Housing that holds an alternator's stator core round its rotor and joins the engine's adapter to the outer bearing bracket.

Lengths are from the adapter's face, angles from the generator's rear upward.
- The bracket's face is at 340. Both castings enter with spigots of 275.06 mm.
- Core: 275.34 mm across, from 93 to 283, pressed in. It must hold 61 N m. A 5 mm pin secures it at 132, 225°.
- A fan 244 mm across, from 9 to 41, blows outward. A 12 mm test finger must not enter.
- Grommets: 35 mm at 68, 246°; 20 mm at 315, 180°.
- Four tubes for the adapter's bolts, 17 mm across and 48 long, are welded outside at 39, 141, 209 and 331°.
- Feet and brackets are welded on too.
- Outdoor air; 20,000 a year.

Everything here is round, open at both ends and welded to, so I use a rolled tube of S235, 3.42 mm thick. All openings are pierced while the blank is flat, which is far simpler than cutting them in a cylinder. It is painted once its brackets are on. The bore is masked at both spigots and from 93 to 340 mm, where the core goes in: paint 0.05 mm thick would use up the spigots' clearance. Outdoor air would rust what stays bare, so once the core is in, the bore beside it is varnished up to the bracket's spigot, and both spigots go in greased.

The bore is 275.16 mm. That leaves the spigots 0.1 of clearance and the core 0.18 of press. If the core doesn't yield, the wall is stretched to 0.18 / 275 x 210,000 = 137 MPa, which S235 bears. The pin is a second hold against turning.

Rolling and welding alone miss such fits by some tenths. So the tube is expanded to size on a mandrel once its seam is welded and ground flush, inside all along and outside where parts are welded over it, and it is held round on a mandrel while the brackets are welded on.

Air leaves through 48 slots round the fan, from 11 to 35.5 mm. They are 9.5 mm wide, so the test finger stays out, and about 8 mm of steel stands between them.

The pitch would allow 50 slots. Two are left out at 39°, where the seam runs: a slot would interrupt the weld. One of the bolt tubes lies over the seam there.

CAD program (CadQuery, mm):

```python
"""Stator shell. The shaft's axis is x, y points to the generator's rear and z up.

The adapter's face lies at x = -37; the brief's lengths run from it toward -x.
"""

import cadquery as cq

GAUGE_10 = 3.42
GROMMET_HOLE = 35.2
SHELL_R, SHELL_T, SHELL_X = 141, GAUGE_10, (-377, -37)
SHELL_IN = SHELL_R - SHELL_T
TUBE_ANGLES = (39, 141, 209, 331)
VENT_X, VENT_W, VENT_SLANT, VENTS = (-72.5, -48), 9.5, 10, 50
CORE_PIN_X = -169
CORE_PIN_ANGLE = 225
CORE_PIN_D = 5
LEAD_X, LEAD_ANGLE, FIELD_LEAD_X, FIELD_HOLE = -105, 246, -352, 20
SIDES = (-1, 1)

CUT_FROM, CUT_DEPTH = SHELL_IN - 3, SHELL_T + 4


def round_shaft(body, angle):
    """Turns a body from +z to an angle from +y toward +z."""
    return body.rotate((0, 0, 0), (1, 0, 0), angle - 90)


def hole(d, x):
    return cq.Workplane("XY", origin=(x, 0, CUT_FROM)).circle(d / 2).extrude(CUT_DEPTH)


def shell_openings():
    """Vents, lead holes and the hole of the core's pin, each with its angle round the shaft; the seam has no vents."""
    corners = [(x, -s * VENT_SLANT / 2 + side * VENT_W / 2) for x, s in zip(VENT_X, SIDES) for side in SIDES[::s]]
    vent = (
        cq.Workplane("XY", origin=(0, 0, CUT_FROM))
        .polyline(corners)
        .close()
        .extrude(CUT_DEPTH)
        .edges("|Z")
        .fillet(1.5)
    )
    vents = [(vent, 360 * i / VENTS) for i in range(VENTS) if abs(360 * i / VENTS - TUBE_ANGLES[0]) > 6]
    return [
        *vents,
        (hole(GROMMET_HOLE, LEAD_X), LEAD_ANGLE),
        (hole(FIELD_HOLE, FIELD_LEAD_X), 180),
        (hole(CORE_PIN_D, CORE_PIN_X), CORE_PIN_ANGLE),
    ]


openings = cq.Compound.makeCompound([round_shaft(body, a).val() for body, a in shell_openings()])

shell = (
    cq.Workplane("YZ", origin=(SHELL_X[0], 0, 0))
    .circle(SHELL_R)
    .circle(SHELL_IN)
    .extrude(SHELL_X[1] - SHELL_X[0])
    .rotate((0, 0, 0), (1, 0, 0), TUBE_ANGLES[0])
    .cut(cq.Workplane(obj=openings))
)

result = shell
```
